A drone's folding arm is locked by a hand lever. This part keeps the lever from shaking open in flight, and a finger must release it.

Coordinates are in the section through the lock's middle: y across the arm, z up, origin on the arm's axis.

- It sits under the lever's tail, a flat face 20 mm wide through (−57, 15.5) that rises 25° toward +y. An M3 screw passes square through the face at that point.
- It must hook under a fixed bridge, whose outer face is at y −43 and whose lower edge is at z −5.3. Below the edge is a slot at least 8 mm wide and 12 mm deep.
- Hold 5 N of lift: a 50 g lever shaken at 10 g.
- Snap shut by itself when the lever is pressed down.
- Dust, sun, crop chemicals; many openings a day.
- 12,000 a year.

One springy piece can do the holding, snapping and releasing. Acetal bears repeated bending well, and at 12,000 a year it is injection moulded. Plain acetal turns brittle in the sun, so the grade must be UV-stabilised.

The foot is 2.5 mm thick and lies flat on the lever's tail under the M3 screw. From it a 14 mm wide finger runs down outside the bridge, 1.6 mm thick and 0.5 mm clear of it. A barb 6 mm wide enters the slot and reaches about 2.5 mm under the bridge, with 0.4 mm of play in height. Its lower side slopes, so pressing the lever down pushes the finger outward until the barb snaps in.

To release, the finger must bend those 2.5 mm over a free length of about 22 mm. The strain is 3 × 1.6 × 2.5 / (2 × 22²) = 1.2 %. Large radii at the bend of the neck spread it. The lower end turns outward as a grip for the fingertip.

CAD program (CadQuery, mm):

```python
"""Safety catch. A spring finger under the lever's tail. Its barb snaps under the fixed bridge.

x runs along the arm; the section through the lock's middle lies at x = 51."""

import math
import cadquery as cq

DRAFT = 1  # degrees, the usual one on moulded and cast faces
CLEAR = {2.5: 2.9, 3: 3.4, 4: 4.5, 5: 5.5, 6: 6.6, 8: 9}  # clearance holes
LOCK_X = 51
CATCH_WIDTH = 14
CATCH_Y = -43.5
TAIL_AT = (-57, 15.5)
TAIL_SLOPE = 25


def outline(points, x):
    """A closed wire at x through corners (y, z) or (y, z, radius); the first corner is sharp."""
    corners = [cq.Vector(p[0], p[1]) for p in points]
    wire = cq.Workplane("YZ", origin=(x, 0, 0)).moveTo(corners[0].x, corners[0].y)
    for k in range(1, len(points)):
        here, p = corners[k], points[k]
        radius = p[2] if len(p) > 2 else 0
        if not radius:
            wire = wire.lineTo(here.x, here.y)
            continue
        back = (corners[k - 1] - here).normalized()
        on = (corners[(k + 1) % len(points)] - here).normalized()
        half = back.getAngle(on) / 2
        reach = radius / math.tan(half)
        start, end = here + back * reach, here + on * reach
        middle = here + (back + on).normalized() * (radius / math.sin(half) - radius)
        wire = wire.lineTo(start.x, start.y).threePointArc((middle.x, middle.y), (end.x, end.y))
    return wire.close().val()


def inset(points, by):
    """The same corners with every side moved inward."""
    corners = [cq.Vector(p[0], p[1]) for p in points]
    turn = math.copysign(1, sum(a.cross(b).z for a, b in zip(corners, corners[1:] + corners[:1])))
    moved = []
    for k, p in enumerate(points):
        a = (corners[k] - corners[k - 1]).normalized()
        b = (corners[(k + 1) % len(points)] - corners[k]).normalized()
        to = corners[k] + cq.Vector(-a.y - b.y, a.x + b.x) * (turn * by / (1 + a.dot(b)))
        radius = max(p[2] - math.copysign(1, a.cross(b).z * turn) * by, 0.4) if len(p) > 2 and p[2] else 0
        moved.append((to.x, to.y, radius))
    return moved


def spun(points, angle, x=0, y=0):
    """Corners turned about the origin and then shifted."""
    c, s = math.cos(math.radians(angle)), math.sin(math.radians(angle))
    return [(x + c * p[0] - s * p[1], y + s * p[0] + c * p[1], *p[2:]) for p in points]


TAIL_UP = (0, -math.sin(math.radians(TAIL_SLOPE)), math.cos(math.radians(TAIL_SLOPE)))

y = CATCH_Y
foot = spun([(8.5, 0), (-6, 0), (-6, -2.5), (6.5, -2.5, 1)], TAIL_SLOPE, *TAIL_AT)
profile = [
    *foot,
    (y - 1.6, 9, 6),
    (y - 1.6, -8, 5),
    (y - 6.8, -15.2, 0.8),
    (y - 5, -16.5, 0.8),
    (y, -10, 6),
    (y, 10, 8),
]

# the finger tapers both ways from its parting in the middle
side = inset(profile, CATCH_WIDTH / 2 * math.tan(math.radians(DRAFT)))
finger = cq.Solid.makeLoft(
    [
        outline(side, LOCK_X - CATCH_WIDTH / 2),
        outline(profile, LOCK_X),
        outline(side, LOCK_X + CATCH_WIDTH / 2),
    ],
    True,
)

barb = (
    cq.Workplane("YZ", origin=(LOCK_X, 0, 0))
    .polyline([(y - 1, -5.7), (y + 3.1, -5.7), (y + 3.1, -6.4), (y - 1.6, -11)])
    .close()
    .extrude(3, both=True)
)

screw_hole = (
    cq.Workplane(cq.Plane(origin=(LOCK_X, *TAIL_AT), xDir=(1, 0, 0), normal=TAIL_UP))
    .circle(CLEAR[3] / 2)
    .extrude(-3)
)

result = cq.Workplane(obj=finger).union(barb).cut(screw_hole)
```
